Please draw the thumb button for a cleanroom hand tool, 300 a year.

It screws on an M3 stud that stands 7.5 mm above a collar 4 mm across. Take the collar's top as zero height and the stud as the axis. Nobody will control the angle at which the thread tightens.

The button travels 5 mm down. At the bottom the handle lies about 0.6 mm below zero height. A fixed steel tip, 3 mm thick, also comes up from below, in front of the stud. At rest it is 5.7 to 7.3 mm from the axis and 2.6 mm high; at full travel, 4.4 to 6 mm from the axis and 8.2 mm high, and its shoulder, further forward, is 5.5 mm high.

A gloved thumb presses with 23 N, and at worst 50 N down, or forward on the top face. Static must drain through the button. It is wiped with isopropanol.

The steel tip shapes this piece. Because the thread may stop at any angle, the room for the tip is a full ring: 14.5 mm across outside, 7.5 inside, and 9 deep from the base, 0.8 above the tip's highest point. A roof of 2.5 mm stays over it.

The face is 19 mm across for a gloved thumb, with a rim rounded to 2.2. The total height is 11.5 mm. The neck widens from 5.5 at the collar to 7.5, where the plastic must carry more alone. Just above the stud's end a 50 N forward push bends it with 50 x 4 / 41 = 5 MPa, which PP bears.

Dissipative PP drains the charge and stands isopropanol. It is turned from bar, and the ring is milled. The thread is 8.3 deep in a 9.1 hole, so the stud cannot bottom before the neck meets the collar. A thread in PP is the weak point under a forward push and should be tested.

The part in OpenSCAD (millimetres):

```openscad
// Button.

$fn = 96;

STUD_D = 3;
STUD_PITCH = 0.5;
BUTTON_D = 19;
BUTTON_H = 11.5;
BUTTON_RIM = 2.2;
NECK_D = [5.5, 7.5];
NECK_H = 4.5;
// depths
BUTTON_TAP = 8.3;
BUTTON_DRILL = 9.1;
// round the neck, for the fixed steel tip
HOLLOW_D = 14.5;
HOLLOW_H = 9;
eps = 0.01;

function unit(v) = v / norm(v);

// The arc of a radius that rounds corner b between its neighbours a and c.
function fillet(a, b, c, radius) =
    let (
        u = unit(a - b),
        v = unit(c - b),
        half = acos(u * v) / 2,
        centre = b + unit(u + v) * radius / sin(half),
        start = b + u * radius / tan(half) - centre,
        from = atan2(start[1], start[0]),
        turn = -sign(cross(u, v)) * (180 - 2 * half),
        steps = ceil($fn * abs(turn) / 360)
    )
    [for (i = [0:steps])
        centre + radius * [cos(from + turn * i / steps), sin(from + turn * i / steps)]];

// A face through corners [x, y] or [x, y, radius].
module outline(corners) {
    n = len(corners);
    xy = [for (c = corners) [c[0], c[1]]];
    polygon([
        for (i = [0:n - 1])
            each len(corners[i]) == 3
                ? fillet(xy[(i + n - 1) % n], xy[i], xy[(i + 1) % n], corners[i][2])
                : [xy[i]]
    ]);
}

module button_section() {
    outline([
        [0, 0],
        [NECK_D[0] / 2, 0],
        [NECK_D[1] / 2, NECK_H, 1.5],
        [BUTTON_D / 2, BUTTON_H - 2 * BUTTON_RIM, BUTTON_RIM],
        [BUTTON_D / 2, BUTTON_H, BUTTON_RIM],
        [0, BUTTON_H]
    ]);
}

module button() {
    difference() {
        rotate_extrude() button_section();
        translate([0, 0, -eps])
            linear_extrude(HOLLOW_H + eps)
                difference() {
                    circle(d = HOLLOW_D);
                    circle(d = NECK_D[1]);
                }
        translate([0, 0, -eps])
            cylinder(d = STUD_D, h = BUTTON_TAP + eps);
        translate([0, 0, -eps])
            cylinder(d = STUD_D - STUD_PITCH, h = BUTTON_DRILL + eps);
    }
}

button();
```
